We need the top plate of a small tracked rover, 500 a year. Measure x forward from the middle bracket and y from the centreline.

Six brackets carry it from below, with M4 screws at x -45, 0 and 45, y ±45.5 and ±63.5. The side walls' outer faces lie at y ±80, and at ±85 ahead of x 86; they reach x 129.5. Their tops lie 8 mm under the plate and slope down at 45 degrees ahead of x 114. Cover their front ends. It bears 8 kg, doubled in jolts.

Below hangs a circuit board on four 10 mm standoffs with 4.2 mm shanks, at x -20 and 55, y ±17. A cable tie 2.5 mm wide holds a module through (-17, 35) and (-25, 71). Leads with plugs up to 6 x 10 mm pass at x -41, y ±18.

On top, a mast foot takes M2.5 screws at (33.4, 56.1) and (21.6, 32.9). A battery, 46 x 139 mm, lies across at x -82. The autopilot lies over the standoffs, on a pad of 96 x 48 mm centred at (21, 1). Users will bolt on instruments of their own. Dry outdoor use; keep it light.

At 500 a year, with this many holes, I laser-cut the deck from 2 mm aluminium 5052 and fold it once. The doubled payload is 157 N. Set midway over the 91 mm between the inner bracket screws, it bends the sheet with 3,570 N mm; if only 100 mm of the length carries it, that is 54 MPa, well under the alloy's yield of about 190 MPa.

The plate is 174 mm wide, so it reaches past both walls' outer faces. Its level part runs from x -117 to 111.5, and a nose bent down 30 degrees covers the walls' front ends. The fold lies 66.5 mm past the last bracket screws. It keeps the front edge straight from side to side, but doesn't stiffen the overhang against bending down; the flat sheet must do that. With the doubled payload at the fold, the sheet is bent with 10,440 N mm at those screws. Their four holes leave 156 mm of its width, and if all of that carries the load, the stress is 100 MPa, still under yield.

Two slots of 9 x 15 mm let the plugs through. The standoff holes are 4.2 mm for self-clinching standoffs, so nothing stands up under the autopilot. Nineteen pairs of 3 mm holes are meant for the users' instruments, though the rover's own equipment covers a few of them.

The model, in CadQuery:

```python
"""Deck."""

import math
import cadquery as cq

CLEAR = {2: 2.4, 2.5: 2.7, 3: 3.4, 4: 4.5}  # clearance holes
SHEET, BEND_R = 2, 2
STATION = 45  # from wheel to wheel, and from bracket to bracket
PLATE_OUT = 80
PLATE_IN = PLATE_OUT - SHEET
DECK_W = 174
DECK_REAR = -117
DECK_CORNER_R = 10
NOSE_X, NOSE_ANGLE, NOSE_L = 111.5, 30, 32.5  # the bend begins at NOSE_X; the nose is measured from the bend's end
NOSE_CORNER = ((17, 0, 20), (26.5, 3, 10), (NOSE_L, 10, 1))  # down the nose, in from its side, radius
NOTCH_W, NOTCH_DEPTH = 34, 10
VENT_AT, VENT_PITCH, VENT_L, VENT_W, VENT_SLANT = (13.2, 48.3), 6.2, 21.5, 2.8, 22
NOSE_HOLES, SMALL_HOLE = ((16.3, -15), (18.3, 0), (16.3, 15)), 3
BEND_SLOT_Y, BEND_SLOT_L, BEND_SLOT_R = 61.5, 13, 0.8  # across the bend, with a rim of this radius on either side
SPARE_HOLES = ((-110, 40), (-110, 45), (-90, 72), (-57, 54.5), (-56, 45), (-53, 35), (0, 35), (12, 51), (12, 65), (30.5, 65), (57, 35), (59, 51), (65, 29), (65, 24),
               (70, 10), (70, 74), (85, 10), (93, 32), (103, 32))  # in pairs, left and right
BIG_HOLES = ((-106, 72, 8), (-63.5, 33, 6))  # in pairs: x, y, diameter
LONE_HOLES = ((-31, -82),)
MIDDLE_SLOT_X, MIDDLE_SLOT_L, MIDDLE_SLOT_W = 103, 10, 5
CABLE_SLOT_X, CABLE_SLOT_Y, CABLE_SLOT = -41, 18, (9, 15, 2)  # no grommets: the edges are tumbled, and only the autopilot's 5 V and signal leads pass
TIE_HOLES = ((-17, 35), (-25, 71))
BRACKET_XS = (STATION, 0, -STATION)
BRACKET_HOLES = (14.5, 32.5)
MAST_AT = (27.5, 44.5)
FOOT_TURN = 63
FOOT_SCREW_R = 13
DRIVER_AT = (17.5, 0)
DRIVER_HOLES = (75, 34)
STANDOFF_D = 4.2
STANDOFFS = [(DRIVER_AT[0] + i * DRIVER_HOLES[0] / 2, DRIVER_AT[1] + j * DRIVER_HOLES[1] / 2) for i in (-1, 1) for j in (-1, 1)]


def polar(r, degrees, about=(0, 0)):
    return about[0] + r * math.cos(math.radians(degrees)), about[1] + r * math.sin(math.radians(degrees))


def rounded_cutter(width, length, radius):
    """A rounded rectangular bar that reaches through the sheet."""
    return cq.Workplane("XY").box(width, length, 4 * SHEET).edges("|Z").fillet(radius)


FOOT_SCREWS = [polar(r, FOOT_TURN, MAST_AT) for r in (FOOT_SCREW_R, -FOOT_SCREW_R)]


def level_part():
    """The level part of the deck, up to the bend."""
    level = (
        cq.Workplane("XY")
        .moveTo((NOSE_X + DECK_REAR) / 2, 0)
        .rect(NOSE_X - DECK_REAR, DECK_W)
        .extrude(SHEET)
        .edges("|Z and <X")
        .fillet(DECK_CORNER_R)
        .pushPoints([(x, s * (PLATE_IN - d)) for x in BRACKET_XS for d in BRACKET_HOLES for s in (1, -1)])
        .circle(CLEAR[4] / 2)
        .cutThruAll()
        .pushPoints([(x, s * y) for x, y in SPARE_HOLES + TIE_HOLES for s in (1, -1)] + list(LONE_HOLES) + FOOT_SCREWS)
        .circle(SMALL_HOLE / 2)
        .cutThruAll()
    )
    for x, y, d in BIG_HOLES:
        level = level.pushPoints([(x, y), (x, -y)]).circle(d / 2).cutThruAll()
    cable_slot = rounded_cutter(*CABLE_SLOT)
    for s in (1, -1):
        level = level.cut(cable_slot.translate((CABLE_SLOT_X, s * CABLE_SLOT_Y, 0)))
    return (
        level.pushPoints([(MIDDLE_SLOT_X, 0)])
        .slot2D(MIDDLE_SLOT_L, MIDDLE_SLOT_W)
        .cutThruAll()
        .pushPoints([(NOSE_X, BEND_SLOT_Y), (NOSE_X, -BEND_SLOT_Y)])
        .slot2D(BEND_SLOT_L, 2 * BEND_SLOT_R, 90)
        .cutThruAll()
    )


def nose_part():
    """The nose, lying flat, from the end of the bend."""
    half = [(0, DECK_W / 2, 0), *((x, DECK_W / 2 - d, r) for x, d, r in NOSE_CORNER), (NOSE_L, NOTCH_W / 2, 1), (NOSE_L - NOTCH_DEPTH, NOTCH_W / 2, 1)]
    nose = cq.Workplane("XY").polyline([(x, -y) for x, y, r in half] + [(x, y) for x, y, r in half[::-1]]).close().extrude(SHEET)
    for x, y, r in half[1:]:
        for s in (1, -1):
            nose = nose.edges(cq.selectors.NearestToPointSelector((x, s * y, SHEET / 2))).fillet(r)
    for s in (1, -1):
        vent = rounded_cutter(VENT_W, VENT_L, 1).rotate((0, 0, 0), (0, 0, 1), s * VENT_SLANT)
        for k in range(3):
            nose = nose.cut(vent.translate((VENT_AT[0] + k * VENT_PITCH, s * VENT_AT[1], 0)))
    return (
        nose.pushPoints(NOSE_HOLES)
        .circle(SMALL_HOLE / 2)
        .cutThruAll()
        .pushPoints([(0, BEND_SLOT_Y), (0, -BEND_SLOT_Y)])
        .slot2D(BEND_SLOT_L, 2 * BEND_SLOT_R, 90)
        .cutThruAll()
    )


def bend_part():
    """The bend, in three strips between the slots."""
    slot_end = BEND_SLOT_Y + BEND_SLOT_L / 2
    side_y = (DECK_W / 2 + slot_end) / 2
    return (
        cq.Workplane("YZ", origin=(NOSE_X, 0, 0))
        .pushPoints([(0, SHEET / 2)])
        .rect(2 * BEND_SLOT_Y - BEND_SLOT_L, SHEET)
        .pushPoints([(side_y, SHEET / 2), (-side_y, SHEET / 2)])
        .rect(DECK_W / 2 - slot_end, SHEET)
        .revolve(NOSE_ANGLE, (0, -BEND_R, 0), (1, -BEND_R, 0))
    )


nose = nose_part().translate((NOSE_X, 0, 0)).rotate((NOSE_X, 0, -BEND_R), (NOSE_X, 1, -BEND_R), NOSE_ANGLE)
deck = (
    level_part()
    .pushPoints(STANDOFFS)  # self-clinching standoffs
    .circle(STANDOFF_D / 2)
    .cutThruAll()
    .union(bend_part())
    .union(nose)
)

result = deck
```
